We need the wall bracket for a resist filter, 3,000 a year. Datum: the filter's vertical axis and the bracket's underside.

- Wall: 80 mm behind the axis, with two M5 studs 42 mm apart, 21 mm up.
- Filter head: a 55 mm round body passes up through the bracket. Its 58.6 mm flange presses on the underside with 72 N. Two 2.5 mm pins, front and back, reach out to radius 30.5 mm and must stop it turning.
- Lock ring below: hangs on four 4 mm shoulders at radius 32.5 mm, 11° either side of the left-right line. Between ring and washers there is 3.2 mm. The ring turns 55° anticlockwise from above, and the bracket must stop it at both ends. Two sprung 4 mm balls at radius 33 mm, at 80° and 260° from the right, must click at both ends.

Someone may pull down on the axis with 150 N. Solvent splashes occur. Stay within 55 mm either side of the axis and 40 mm above the datum.

The bracket is a cantilever that also guides and stops the ring. I use 304 stainless sheet, which takes solvent splashes, laser cut and folded. At 2.5 mm it leaves the ring 0.7 mm of running play; 3 mm would leave 0.2.

At the back bend the pull gives 150 × 75 / (85 × 2.5² / 6) = 127 MPa. A side flange stiffens the left edge and is welded to the back flange at the corner. The relief there is the weak spot, so it needs a load test.

Two curved slots, 4.4 mm wide, take the shoulders. Their ends are the stops, so no extra pieces are needed. Four 2.6 mm holes seat the balls, two for each end of travel. The head passes a 55.6 mm hole, with 2.8 mm notches for its pins. The back flange has 5.5 mm holes for the studs.

The model, in CadQuery:

```python
"""Bracket."""

import math
import cadquery as cq

TRAVEL = 55
DETENT_R = 33
DETENT_ANGLE = 80
DETENT_SEAT_D = 2.6
SCREW_R = 32.5
SCREW_SPREAD = 11
TRACK_W = 4.4
KEY_REACH = 30.5
KEY_ANGLE = 90
NOTCH_W = 2.8
HEAD_HOLE = 55.6
SHEET_T, BEND_R, CORNER_R, FRONT_R = 2.5, 2.5, 4, 24
PLATE_LEFT, PLATE_RIGHT = -45, 40
PLATE_FRONT, PLATE_BACK = -36, 80  # leaves a finger 26 mm between the wall and the lever on the lock ring, when that is turned open
BACK_H, SIDE_H, SIDE_FRONT, SEAM_GAP = 29, 20.5, 35, 0.5
SEAM_LAP = 0.5  # the side flange laps the back flange's edge and is TIG welded to it from outside; the bead is left off
RELIEF_Y, RELIEF_W = 72, 2.5
MOUNT_HOLE, MOUNT_PITCH, MOUNT_Z = 5.5, 42, 21  # for M5 studs
SIDE_X, SIDE_BACK = PLATE_LEFT - SEAM_GAP - SHEET_T, PLATE_BACK - SHEET_T + SEAM_LAP
SETBACK = BEND_R + SHEET_T


def polar(radius, angle):
    return radius * math.cos(math.radians(angle)), radius * math.sin(math.radians(angle))


DETENT_SEATS = [polar(DETENT_R, DETENT_ANGLE + side + turn) for side in (0, 180) for turn in (0, TRAVEL)]


def upturned_flange(width, height):
    """A bend and its flange: the outer face lies in x = 0, the plate toward -x, the width along +y."""
    outer, inner = polar(SETBACK, -45), polar(BEND_R, -45)
    return (
        cq.Workplane("XZ")
        .moveTo(-SETBACK, 0)
        .threePointArc((outer[0] - SETBACK, outer[1] + SETBACK), (0, SETBACK))
        .lineTo(0, height)
        .lineTo(-SHEET_T, height)
        .lineTo(-SHEET_T, SETBACK)
        .threePointArc((inner[0] - SETBACK, inner[1] + SETBACK), (-SETBACK, SHEET_T))
        .close()
        .extrude(-width)
        .edges("|X and >Z")
        .fillet(CORNER_R)
    )


def bracket_plate():
    """The bracket's level part, up to where its bends begin."""
    side, back = SIDE_X + SETBACK, PLATE_BACK - SETBACK
    plate = (
        cq.Workplane("XY")
        .moveTo(-PLATE_RIGHT, PLATE_FRONT)
        .lineTo(PLATE_RIGHT, PLATE_FRONT)
        .lineTo(PLATE_RIGHT, back)
        .lineTo(PLATE_LEFT, back)
        .lineTo(PLATE_LEFT, RELIEF_Y + RELIEF_W)
        .lineTo(side, RELIEF_Y + RELIEF_W)
        .threePointArc((side + RELIEF_W / 2, RELIEF_Y + RELIEF_W / 2), (side, RELIEF_Y))
        .lineTo(side, SIDE_FRONT)
        .lineTo(-PLATE_RIGHT, SIDE_FRONT)
        .close()
        .extrude(SHEET_T)
        .edges("|Z and <Y")
        .fillet(FRONT_R)
        .edges(cq.selectors.NearestToPointSelector((-PLATE_RIGHT, SIDE_FRONT, SHEET_T / 2)))
        .fillet(BEND_R)
    )
    plate = plate.cut(cq.Workplane("XY").circle(HEAD_HOLE / 2).extrude(SHEET_T))
    plate = plate.cut(cq.Workplane("XY").slot2D(2 * (KEY_REACH + 1), NOTCH_W, KEY_ANGLE).extrude(SHEET_T))
    inner, outer = SCREW_R - TRACK_W / 2, SCREW_R + TRACK_W / 2
    for angle in (0, 180):
        start, end = angle - SCREW_SPREAD, angle + TRAVEL + SCREW_SPREAD
        track = (
            cq.Workplane("XY")
            .moveTo(*polar(outer, start))
            .threePointArc(polar(outer, (start + end) / 2), polar(outer, end))
            .tangentArcPoint(polar(inner, end), relative=False)
            .threePointArc(polar(inner, (start + end) / 2), polar(inner, start))
            .tangentArcPoint(polar(outer, start), relative=False)
            .close()
            .extrude(SHEET_T)
        )
        plate = plate.cut(track)
    return plate


back, side = upturned_flange(PLATE_RIGHT - PLATE_LEFT, BACK_H), upturned_flange(RELIEF_Y - SIDE_FRONT, SIDE_H)
seats = cq.Workplane("XY").pushPoints(DETENT_SEATS).circle(DETENT_SEAT_D / 2).extrude(SHEET_T)
# over the corner relief, the side flange runs on to the back flange
side_end = cq.Workplane("XY", origin=(SIDE_X, RELIEF_Y - CORNER_R, SETBACK)).box(
    SHEET_T, SIDE_BACK - RELIEF_Y + CORNER_R, SIDE_H - SETBACK, centered=False
)
mount_holes = (
    cq.Workplane("XZ", origin=(0, PLATE_BACK, MOUNT_Z))
    .rarray(MOUNT_PITCH, 1, 2, 1)
    .circle(MOUNT_HOLE / 2)
    .extrude(SHEET_T)
)

result = (
    bracket_plate()
    .cut(seats)
    .union(back.rotate((0, 0, 0), (0, 0, 1), 90).translate((PLATE_RIGHT, PLATE_BACK, 0)))
    .union(side.rotate((0, 0, 0), (0, 0, 1), 180).translate((SIDE_X, RELIEF_Y, 0)))
    .union(side_end)
    .cut(mount_holes)
)
```
